We need an insulating post that holds a live conductor off an earthed support inside an outdoor switchgear cabinet. One pattern serves five places in each cabinet, 1000 a year.

From the support's face, the conductor's fitting must seat at 152. Both ends are fixed on the axis by M10 bolts, which enter up to 17.5. The conductor runs across the post, 8 beyond its live end.

The voltage is 7.2 kV to earth, and arresters hold impulses below 95 kV. Condensation and some dust will settle on the surface. In a 10 kA fault the current peaks at 26 kA, and neighbouring conductors 254 away push this one sideways: about 530 N a metre, on half a metre, so 270 N. Air temperature runs from −40 to 55 °C.

Moisture makes the surface path matter as much as the 152 mm of air. I cast the post in epoxy, gelled under pressure in a two-part mould; a thousand a year carry that tool. Six round ribs, 59 in diameter on a 36 core, stretch the path along the surface to roughly 250 mm. Their flanks slope and their rims are rounded, so the mould opens across the axis and water runs off.

Both ends are plain cylinders of 55, which give the bolts a broad seat. In each sits a brass insert, 20 in diameter and 30 long, tapped M10 to 21. A groove keys it in the resin. Between the inserts 92 mm of solid epoxy remain.

The fault's push acts 160 from the support. The weakest place is the 36 core where it still surrounds the end of the insert, 28 up: 270 × 132 N·mm over about 4100 mm³ is close to 9 MPa, modest for cast epoxy.

The part in FreeCAD (millimetres):

```python
"""Standoff post."""

import math
import FreeCAD as App
import Part
from FreeCAD import Vector

POST_L = 152
POST_END = 22
INSERT_D = 20
INSERT_L = 30
INSERT_GROOVE = (-10, -15)
X = Vector(1, 0, 0)
Z = Vector(0, 0, 1)


def turned(wire):
    """A body of revolution from a closed profile in the XZ plane."""
    return Part.Face(wire).revolve(Vector(0, 0, 0), Z, 360)


def recess(r, root, start, end):
    """Corners of a square groove in a round face."""
    return [(r, start), (root, start), (root, end), (r, end)]


INSERT_SKIN = [(INSERT_D / 2, 0), *recess(INSERT_D / 2, INSERT_D / 2 - 1.5, *INSERT_GROOVE), (INSERT_D / 2, -INSERT_L), (0, -INSERT_L)]


def insert_room(place):
    points = [Vector(x, 0, z) for x, z in [(0, 0), *INSERT_SKIN, (0, 0)]]
    return turned(Part.makePolygon(points)).transformed(place.toMatrix())


RED_INSERTS = [
    App.Placement(Vector(0, 0, 0), App.Rotation(X, 180)),
    App.Placement(Vector(0, 0, POST_L), App.Rotation()),
]


def ribbed_post(long, r, tip, root, ribs, rim, sweep, inserts):
    """Plain ends with round ribs between them."""
    pitch = (long - 2 * POST_END) / (ribs + 1)
    flank = 0.38 * pitch
    half = rim / 2
    # each rib's rim is one arc of that sweep, which reaches radius tip
    foot = tip - half * math.tan(math.radians(sweep) / 4)
    end = [(0, 0), (r, 0), (r, POST_END + 2), (root, POST_END + flank)]

    edges = []
    path = [Vector(x, 0, z) for x, z in end]
    for k in range(ribs):
        z = POST_END + (k + 1) * pitch
        low, high = Vector(foot, 0, z - half), Vector(foot, 0, z + half)
        path += [Vector(root, 0, z - flank), low]
        edges += Part.makePolygon(path).Edges
        edges.append(Part.Arc(low, Vector(tip, 0, z), high).toShape())
        path = [high, Vector(root, 0, z + flank)]
    path += [Vector(x, 0, long - z) for x, z in end[::-1]]
    path.append(Vector(0, 0, 0))
    edges += Part.makePolygon(path).Edges

    post = turned(Part.Wire(edges))
    for place in inserts:
        post = post.cut(insert_room(place))
    return post


result = ribbed_post(POST_L, 27.5, 29.5, 18, 6, 5, 130, RED_INSERTS)
Part.show(result)
```
